Two of a toy quadcopter's four rotors turn anticlockwise, seen from above, and need a propeller: 200,000 a year. It sits on a driving post, 3.6 mm round with two flats 3.15 mm apart at its foot, which narrows by 0.55 degrees a side over its 12.4 mm height. A 1.4 x 5 mm screw with a 2.7 mm head goes into a hole in the post's top. A motor tower, 10 mm across and 11.55 mm from the axis, rises 2.2 mm above the post's foot, and the next rotors' axes are 140 mm away. The propeller must lift 24 g in hover on at most 2.9 mN m, and about 42 g at 7,000 rpm and 4.6 mN m. It will hit furniture, and owners must not confuse it with the clockwise one.

Torque for a given lift grows with diameter, so I stop at 117 mm, where I estimate 2.6 mN m in hover. The blade is widest, about 17.5 mm in plan, at a third of its radius, and is cambered to a 21.5 mm radius. Its trailing edge drops 8 mm and still stays 5 mm higher than the motor tower's top.

It is moulded in polypropylene, which bends in a collision and springs back. The blade thins from about 2 mm at the hub to 0.7 mm at the tip, so the outer part gives first. The 5.5 mm stem has a tapered bore, 0.02 mm tight on the post, which centres it, and two flats that carry the torque. The screw only holds it down, through a 1.1 mm floor, with its head sunk in the hub. Two raised bars on top mark this hand.

CAD program (FreeCAD, mm):

```python
"""Propeller CCW. It turns about z, which points up from the floor that the toy stands on; the driving post's foot is at z = 46.8."""

import math
import FreeCAD as App
import Part
from FreeCAD import Vector

DEEP_DRAFT = 0.55
COLLAR_D = 3.7
COLLAR_FLATS = 3.15
COLLAR_TOP = 59.2
PUSH = 0.02
STEM_D, STEM_Z, PROP_TOP, PROP_SCREW_Z = 5.5, 47, 62, 60.3
BLADE = [(3, -4.7, 4), (17.6, -12.4, 3.5), (58.5, -3.9, 3.2), (58.5, 3.8, 3), (51, 5.1, 20), (8, 5.4, 0)]  # trailing edge, tip, leading edge
CAMBER_R, CREST_Y, BLADE_ROOT, BLADE_THICKNESS = 21.5, 3.4, 1.9, 0.7
PIP_SIZE = (0.9, 1.8)
PIP_PITCH = 2
PIP_X = -4.8
CLEAR_D = 1.6
WELL_D = 3.1
CORNERS = [(1, -1), (1, 1), (-1, 1), (-1, -1)]  # a rectangle's corners, in order round it


def lean(height, angle):
    return height * math.tan(math.radians(angle))


def outline(corners, z=0):
    """The face within rounded corners at height z."""
    points, bends = [Vector(x, y, z) for x, y, _ in corners], []
    for k, (_, _, r) in enumerate(corners):
        come = (points[k] - points[k - 1]).normalize()
        go = (points[(k + 1) % len(points)] - points[k]).normalize()
        turn = math.atan2(come.cross(go).z, come.dot(go))
        inward = Vector(0, 0, 1).cross(come + go).normalize()
        secant = 1 / math.cos(turn / 2)
        r = math.copysign(r, turn)
        reach = r * math.tan(turn / 2)
        bends.append((points[k] - come * reach, points[k] + inward * (r * (secant - 1)), points[k] + go * reach))
    rim = []
    for before, (start, middle, end) in zip(bends[-1:] + bends, bends):
        rim.append(Part.LineSegment(before[2], start).toShape())
        if (end - start).Length > 1e-6:
            rim.append(Part.Arc(start, middle, end).toShape())
    return Part.Face(Part.Wire(rim))


def drafted(width, length, z0, z1, angle, x=0):
    """A rectangular block that narrows from z0 to z1."""
    rims = []
    for z, inset in ((z0, 0), (z1, lean(z1 - z0, angle))):
        points = [Vector(x + a * (width / 2 - inset), b * (length / 2 - inset), z) for a, b in CORNERS]
        rims.append(Part.makePolygon(points + points[:1]))
    return Part.makeLoft(rims, True, True)


def pips(count, z0, z1):
    """A row of one or two raised bars along x, from PIP_X backward."""
    return [drafted(*PIP_SIZE, z0, z1, 3, PIP_X - k * PIP_PITCH) for k in range(count)]


def flatted(d, flats, z0, z1):
    """A round with two flats, narrowing from z0 to z1."""
    pin = Part.makeCone(d / 2, d / 2 - lean(z1 - z0, DEEP_DRAFT), z1 - z0, Vector(0, 0, z0))
    return pin.common(drafted(2 * d, flats, z0, z1, DEEP_DRAFT))


def blade_arc(x, depth):
    """Three points of the blade's cambered section at radius x, depth under its back."""
    crest, r = CREST_Y * math.tanh(x / 4), CAMBER_R - depth
    return [Vector(x, crest + r * math.sin(a), PROP_TOP - CAMBER_R + r * math.cos(a)) for a in (-1.1, 0, 1.1)]


def blade_thickness(x):
    return BLADE_THICKNESS + (BLADE_ROOT - BLADE_THICKNESS) * math.exp(-abs(x / 9) ** 2) + 0.15 * (1 - abs(x) / 60)


BLADE_STATIONS = range(-60, 61, 4)


def section(x):
    back, face = blade_arc(x, 0), blade_arc(x, blade_thickness(x))
    return Part.Wire([
        Part.Arc(*back).toShape(),
        Part.LineSegment(back[2], face[2]).toShape(),
        Part.Arc(*face[::-1]).toShape(),
        Part.LineSegment(face[0], back[0]).toShape(),
    ])


def propeller():
    """It turns anticlockwise seen from above."""
    plan = [(way * x, way * y, r) for way in (1, -1) for x, y, r in BLADE]
    blades = Part.makeLoft([section(x) for x in BLADE_STATIONS], True, False, False, 8)
    blades = blades.common(outline(plan, 50).extrude(Vector(0, 0, 13)))

    r = STEM_D / 2
    stem = [(r - 0.03, STEM_Z), (r + 0.1, 58), (r + 0.4, 59.2), (r + 1.2, 60.4)]
    cones = [Part.makeCone(r0, r1, z1 - z0, Vector(0, 0, z0)) for (r0, z0), (r1, z1) in zip(stem, stem[1:])]
    prop = blades.multiFuse(cones + pips(2, PROP_TOP - 0.9, PROP_TOP + 0.1)).removeSplitter()

    prop = prop.cut(flatted(COLLAR_D - 0.1 - PUSH, COLLAR_FLATS, STEM_Z - 0.2, COLLAR_TOP))
    prop = prop.cut(Part.makeCylinder(CLEAR_D / 2, PROP_SCREW_Z - 58, Vector(0, 0, 58)))
    prop = prop.cut(Part.makeCone(WELL_D / 2, WELL_D / 2 + 0.1, 63 - PROP_SCREW_Z, Vector(0, 0, PROP_SCREW_Z)))
    return prop.removeSplitter()


result = propeller()
Part.show(result)
```
